- **Job:** the lower edge of a costume helmet of about 2 kg. It plugs into a ring on the suit's collar, locks there and lifts out by hand.
- **Datum:** the axis and lower face of the collar's ring. Angles count from the front.
- **Collar's ring:** a socket of 260.8 diameter with its floor 3 above the datum, and a top face at 18, 278 across.
- **Lock:** a sprung pin, 4 in diameter, comes in radially at the front, 10 above the datum.
- **Hold-down:** two sprung balls, 3.5 in diameter, at 140° on both sides, 10 up. They stand 0.8 into the part.
- **Helmet shell:** a printed skirt with a bore of 260.3 sits from 23 to 33 above the datum. Six M3 screws come in radially, 28 up, at 50°, 110° and 160° on both sides.
- **Head:** needs an opening of 240 at least.
- **Wear:** many insertions a day, indoors.
- **Number:** 5 a year.

The part slides in metal, takes a steel pin and holds small threads, so it is turned from 6061-T6 and anodised black.

It has three steps. The spigot is 260 in diameter, 0.4 clear all round in the socket, and ends at 4, 1 mm above the floor. The flange, 278 across and 5 thick, therefore carries the helmet on the collar's top face. Above it an upstand of 260, 10 high, enters the shell's skirt. Chamfers of 1 mm lead both ends in.

The bore is 250, more than the head asks, and leaves a wall of 5. That is enough for six M3 threads right through the upstand.

The lock's hole is 4.5 for the 4 mm pin, so it finds its way with the ring's play. The balls drop into 3 mm holes: a 3.5 ball sinks 0.85 into such an edge, which matches the 0.8 that it stands out.

CAD program (FreeCAD, mm):

```python
"""Helmet ring."""

import FreeCAD as App
import Part
from FreeCAD import Vector

NECK_BORE = 250
NECK_D = 278
NECK_HIGH = 18
NECK_LIP = 3
SPIGOT_D, HELMET_FLANGE, HELMET_UPSTAND = 260, 5, 10
LATCH_Z = 10
RING_SCREWS, LATCH_HOLE = (50, 110, 160), 4.5
DETENT_AT = 140
DETENT_SEAT = 3
LATCH_THREAD = 15
LATCH_CLEAR = 0.8
FORWARD = App.Rotation(Vector(1, 0, 0), 90)  # y up, z to the front


def peg(d, z0, z1, place):
    return Part.makeCylinder(d / 2, z1 - z0, Vector(0, 0, z0)).transformed(place.toMatrix())


def turned(profile):
    """A round piece from its half section (radius, z)."""
    points = [Vector(r, 0, z) for r, z in profile]
    face = Part.Face(Part.makePolygon(points + points[:1]))
    return face.revolve(Vector(0, 0, 0), Vector(0, 0, 1), 360)


SHELL_BASE = NECK_HIGH + HELMET_FLANGE
LATCH_R = SPIGOT_D / 2 + LATCH_CLEAR + LATCH_THREAD
RELEASE_PLACE = App.Placement(Vector(0, -LATCH_R, LATCH_Z), FORWARD)


def round_neck(radius, z, angles):
    """Places that look outward from the neck ring, at those angles on both sides."""
    outward = App.Placement(Vector(0, -radius, z), FORWARD)
    return [App.Placement(Vector(0, 0, 0), App.Rotation(Vector(0, 0, 1), s * a)) * outward for a in angles for s in (1, -1)]


def helmet_ring_profile():
    bore, seat, r, top = NECK_BORE / 2, SPIGOT_D / 2, NECK_D / 2, SHELL_BASE + HELMET_UPSTAND
    return [(bore, NECK_LIP + 1), (seat - 1, NECK_LIP + 1), (seat, NECK_LIP + 2), (seat, NECK_HIGH), (r, NECK_HIGH), (r, SHELL_BASE), (seat, SHELL_BASE), (seat, top - 1), (seat - 1, top), (bore, top)]


helmet = turned(helmet_ring_profile())
helmet = helmet.cut(peg(LATCH_HOLE, -LATCH_THREAD - 7, 0, RELEASE_PLACE))
for place in round_neck(SPIGOT_D / 2, LATCH_Z, [DETENT_AT]):
    helmet = helmet.cut(peg(DETENT_SEAT, -6, 1, place))
for place in round_neck(SPIGOT_D / 2, SHELL_BASE + HELMET_UPSTAND / 2, RING_SCREWS):
    helmet = helmet.cut(peg(3, -6, 1, place))

result = helmet
Part.show(result)
```
